High on a lift truck's mast, a bronze shoe guides the moving rail sideways and wears; this piece fills the gap between the shoe and its steel block, and a fitter must be able to add another with the mast in place. The shoe's back is 20 mm wide and 80 mm high, held by two M8 screws on its centre line, 25 mm above and below the middle; from that centre line the block's face reaches 13 mm toward the fixed rail and 17 mm toward the open side, the only side with access. The gap is 2 mm when new, the shoe presses with up to 5 kN, and 600 are needed a year.

Taking the screws out high on a mast risks dropping shoe and screws, so the shim has to go in over screws that are only slackened. Two slots, 9 mm wide for M8, run in from one long edge and end round the screws' axes.

A second shim of 2 mm would take up wear too late. The shoe starts with 0.3 mm of play, so another 2 mm goes in only after about 1.7 mm of wear; the rated load off centre, which closes the 4 mm between the rails by up to 2.2 mm when the shoe is new, could then close it by about 3.9 mm. The same outline is therefore also cut from 0.5 mm sheet, and one of these thin shims is added each time the shoe has worn by 0.5 mm. That brings the play back from 0.8 to 0.3 mm, and the load closes the rails by about 2.7 mm at most.

The plate is 30 mm wide. Of that, 20 mm lies behind the shoe and 10 mm stands out on the open side, 3 mm past the block, as an edge to push and pull. It is 80 mm high like the shoe, with 2 mm corner radii.

About 1,350 mm² remains under the shoe beside the slots, so 5 kN presses with less than 4 MPa and any steel will do. Galvanised sheet, 2 mm thick, or 0.5 mm for the shims added later, needs no paint, which would creep and loosen the screws. It is laser-cut flat, then tumbled, because a burr would keep it from lying flat and a hand pushes on its edge.

CAD program (build123d, mm):

```python
"""Shoe shim. Slips in over the slackened screws; thinner ones are added as the shoe wears, with the mast in place"""

from build123d import *

SIDES = (1, -1)
CUT = Mode.SUBTRACT
CLEAR = {3: 3.4, 4: 4.5, 5: 5.5, 6: 6.6, 8: 9, 10: 11, 12: 13.5, 16: 17.5}
SHOE_L = 80
SHOE_W = 20
SHOE_SHIM_T = 2  # fills the gap when new; the same outline is also cut from 0.5 sheet, to take up wear
SHOE_SCREW = 25

with BuildPart() as part:
    with BuildSketch(Plane.YZ):
        with Locations((5, 0)):
            RectangleRounded(SHOE_W + 10, SHOE_L, 2)
        with Locations(*((-SHOE_W / 2, s * SHOE_SCREW) for s in SIDES)):
            SlotCenterToCenter(SHOE_W, CLEAR[8], mode=CUT)
    extrude(amount=SHOE_SHIM_T)

result = part.part
```
